Design the moving body of an enclosed ball-screw module. Heights are from the module's base; x runs along it from the body's middle.

- It sits on four guide blocks, 45 x 27 mm, at x ±32, y ±25, tops at 18, each with four M3 threads on a 20 mm square.
- The ball nut's axis is at height 23: 22 mm diameter, 24 mm long, with a 40 mm wide flange and M4 screws at y ±16. It is greased from the side at x 50, height 30.
- The module's profile surrounds it: floor at 7, walls at y ±40.5, and lips from height 27 to 36 that reach in to y ±36.
- A fixed cover lies above, underside at 40.5, with ledges at y 18 to 23 on each side that hang down to 33.5. The only ways out are two slots, y 23 to 36 on each side. Thin sealing strips over them must ride across the body.
- The load bolts on at height 48: M4 at x ±40, y ±43.5, and 4 mm dowels at x 0.
- Wiper caps screw to the ends of the load's seats, with M2.5 at y ±43.5, height 42.5, and switch flags to their outer sides, with M3 at x ±6, height 44.
- Buffers stand 457 mm apart, at y ±24.5 and height 22; travel is 300 mm.
- Load: 220 N acting 185 mm off centre, and 1900 N of screw thrust.
- 100 a year.

Any joint between the guide blocks and the load would add tilt, so this is one piece, milled from 6061. Its length follows from the buffers: 457 - 300 = 157 mm.

A belly 22.6 mm wide drops between the blocks, which stand 23 mm apart, and surrounds the nut. Both ends are cut back to x ±60 over 41 mm of width, which makes room for the nut's flange.

Two legs, 11.5 mm thick, rise through the 13 mm slots. Above them a deck at height 41 carries the strips, and outside it two pads, 8 mm wide and 112 mm long, reach height 48 with the load's threads and dowels.

Sixteen M3 screws go down into the blocks through deep counterbores, with 5 mm of metal under their heads. The 220 N load makes 41 N m, or about 320 N on each block of two pairs 64 mm apart; a quarter of the load itself, 55 N, brings the nearer pair to 375 N each. The screw pushes 25 mm below the pads, so 1900 N that the load resists at their height makes another 48 N m, or 370 N on each block. Together that is about 745 N, and blocks of this size bear several thousand. A cross-drilled way takes grease from a press-in nipple to the nut.

The model, in FreeCAD:

```python
"""Carriage body. One piece from the guide blocks' seats to the pads that carry the load."""

import FreeCAD as App
import Part
from FreeCAD import Vector

PITCH = {1.6: 0.35, 2.5: 0.45, 3: 0.5, 4: 0.7, 5: 0.8, 6: 1, 10: 1.5}
CORE = {1.6: 1.25, 2.5: 2.05, 3: 2.5, 4: 3.3, 5: 4.2, 6: 5, 10: 8.5}
CLEAR = {1.6: 1.8, 2.5: 2.9, 3: 3.4, 4: 4.5, 5: 5.5, 6: 6.6}
COUNTERBORE = {2.5: 5, 3: 6, 4: 8, 5: 10, 6: 11}
LEAD_IN = 0.5
PRESS = 0.01
RAIL_Y = 25
RAIL_Z = 5
BLOCK_TOP = 13
BLOCK_HOLES = 20
BLOCK_X = 32
SCREW_Z = 23
NUT_D = 22
NUT_L = 24
NUT_HOLES = 32
STRIP_W = 19
STRIP_Y = 29.5
STRIP_IN, STRIP_OUT = STRIP_Y - STRIP_W / 2, STRIP_Y + STRIP_W / 2
TAPE_W = 3
LIP_Y = STRIP_OUT - TAPE_W
COVER_LEDGE_Y = STRIP_IN + TAPE_W
BODY_L, BODY_W, BODY_TOP, WING_T, BELLY_W, BELLY_Z, RIDGE_TOP = 157, 79, 32.5, 8, 22.6, 9, 37
BODY_Z, BLOCK_GRIP, SCREW_WAY, NUT_X, NUT_ROOM = RAIL_Z + BLOCK_TOP, 5, 13, 60, 41
LEG_IN, LEG_OUT = COVER_LEDGE_Y + 1, LIP_Y - 0.5  # the carriage's legs pass through the slots, under the lifted strips
BLOCKS = [(i * BLOCK_X, j * RAIL_Y, RAIL_Z) for j in (-1, 1) for i in (-1, 1)]
BLOCK_SCREWS = [(x + i * BLOCK_HOLES / 2, y + j * BLOCK_HOLES / 2, BODY_Z + BLOCK_GRIP) for x, y, _ in BLOCKS for i in (-1, 1) for j in (-1, 1)]
NUT_SCREWS = [(NUT_X, s * NUT_HOLES / 2, SCREW_Z) for s in (-1, 1)]
SADDLE_L, SADDLE_W, SADDLE_LOW, SADDLE_DECK, SADDLE_TOP = 112, 95, 37, 41, 48
PAD_X = 40
PAD_W = 8
PAD_Y = (SADDLE_W - PAD_W) / 2
NIPPLE, NIPPLE_D, NIPPLE_L, GREASE_WAY = (50, -LEG_OUT, 30), 4, 5, 2.8  # feeds the ball nut; the rails are greased under the lifted strips
TRIP_SCREWS = [(s * 6, SADDLE_W / 2, 44) for s in (-1, 1)]
CAP_SCREWS = [(0, s * PAD_Y, 42.5) for s in (-1, 1)]
RIGHT = Vector(1, 0, 0)
FRONT = Vector(0, -1, 0)
UP = Vector(0, 0, 1)


def at(points, x=None, y=None, z=None):
    """The same pattern on another face."""
    return [tuple(old if new is None else new for old, new in zip(p, (x, y, z))) for p in points]


def slab(xs, ys, zs):
    return Part.makeBox(abs(xs[1] - xs[0]), abs(ys[1] - ys[0]), abs(zs[1] - zs[0]), Vector(min(xs), min(ys), min(zs)))


def both(half):
    return -half, half


def moved_span(span, by):
    return span[0] + by, span[1] + by


def drilled(part, points, way, d, depth):
    """Holes in the face that looks along way."""
    return part.cut([Part.makeCylinder(d / 2, depth, Vector(*p), way * -1) for p in points])


def pressed(part, points, way, d, depth):
    """Holes that grip their dowels."""
    return drilled(part, points, way, d - PRESS, depth)


def coned(part, points, way, d, mouth):
    return part.cut([Part.makeCone(mouth / 2, d / 2, (mouth - d) / 2, Vector(*p), way * -1) for p in points])


def seat(part, points, way, d, depth):
    part = drilled(part, points, way, d, depth)
    return coned(part, points, way, d, d + 2 * LEAD_IN)


def tapped(part, points, way, d, depth):
    """Blind threads; the core hole goes three pitches deeper."""
    part = drilled(part, points, way, d, depth)
    return drilled(part, points, way, CORE[d], depth + 3 * PITCH[d])


def counterbored(part, points, way, d, depth, bore):
    part = drilled(part, points, way, CLEAR[d], depth)
    return drilled(part, points, way, COUNTERBORE[d], bore)


def pad_holes():
    return [(i * PAD_X, j * PAD_Y) for i in (-1, 1) for j in (-1, 1)]


def pad_dowels():
    return [(0, s * PAD_Y) for s in (-1, 1)]


DOWEL_DEPTH = 7  # of the seats of 4 x 12 dowels

ends, saddle = both(BODY_L / 2), both(SADDLE_L / 2)
body = slab(ends, both(BODY_W / 2), (BODY_Z, BODY_Z + WING_T))
slabs = [
    slab(ends, both(LEG_OUT), (BODY_Z, BODY_TOP)),
    slab(ends, both(BELLY_W / 2), (BELLY_Z, RIDGE_TOP)),
]
nut_rooms = []
for s in (-1, 1):
    slabs.append(slab(saddle, (s * LEG_IN, s * LEG_OUT), (BODY_TOP, SADDLE_DECK)))
    slabs.append(slab(saddle, (s * LEG_IN, s * SADDLE_W / 2), (SADDLE_LOW, SADDLE_DECK)))
    slabs.append(slab(saddle if False else both(PAD_W / 2), moved_span(both(PAD_W / 2), s * PAD_Y), (SADDLE_LOW, SADDLE_TOP))) if False else slabs.append(slab(saddle, moved_span(both(PAD_W / 2), s * PAD_Y), (SADDLE_LOW, SADDLE_TOP)))
    nut_rooms.append(slab((s * NUT_X, s * BODY_L), both(NUT_ROOM / 2), (0, SADDLE_TOP)))
body = body.multiFuse(slabs).removeSplitter().cut(nut_rooms)
body = drilled(body, [(NUT_X, 0, SCREW_Z)], RIGHT, SCREW_WAY, 2 * NUT_X)
body = seat(body, [(NUT_X, 0, SCREW_Z)], RIGHT, NUT_D, NUT_L + 1)
body = tapped(body, NUT_SCREWS, RIGHT, 4, 10)
body = counterbored(body, at(BLOCK_SCREWS, z=SADDLE_DECK), UP, 3, SADDLE_DECK - BODY_Z, SADDLE_DECK - BODY_Z - BLOCK_GRIP)
body = drilled(body, [(u, v, SADDLE_TOP) for u, v in pad_holes()], UP, 4, SADDLE_TOP - SADDLE_LOW)
body = pressed(body, [(u, v, SADDLE_TOP) for u, v in pad_dowels()], UP, 4, DOWEL_DEPTH)
for s in (-1, 1):
    body = tapped(body, at(CAP_SCREWS, x=s * SADDLE_L / 2), Vector(s, 0, 0), 2.5, 7.5)
    body = drilled(body, at(TRIP_SCREWS, y=s * SADDLE_W / 2), Vector(0, s, 0), 3, PAD_W)
body = pressed(body, [NIPPLE], FRONT, NIPPLE_D, NIPPLE_L + 1)
body = drilled(body, [NIPPLE], FRONT, GREASE_WAY, LEG_OUT)

result = body.removeSplitter()
Part.show(result)
```
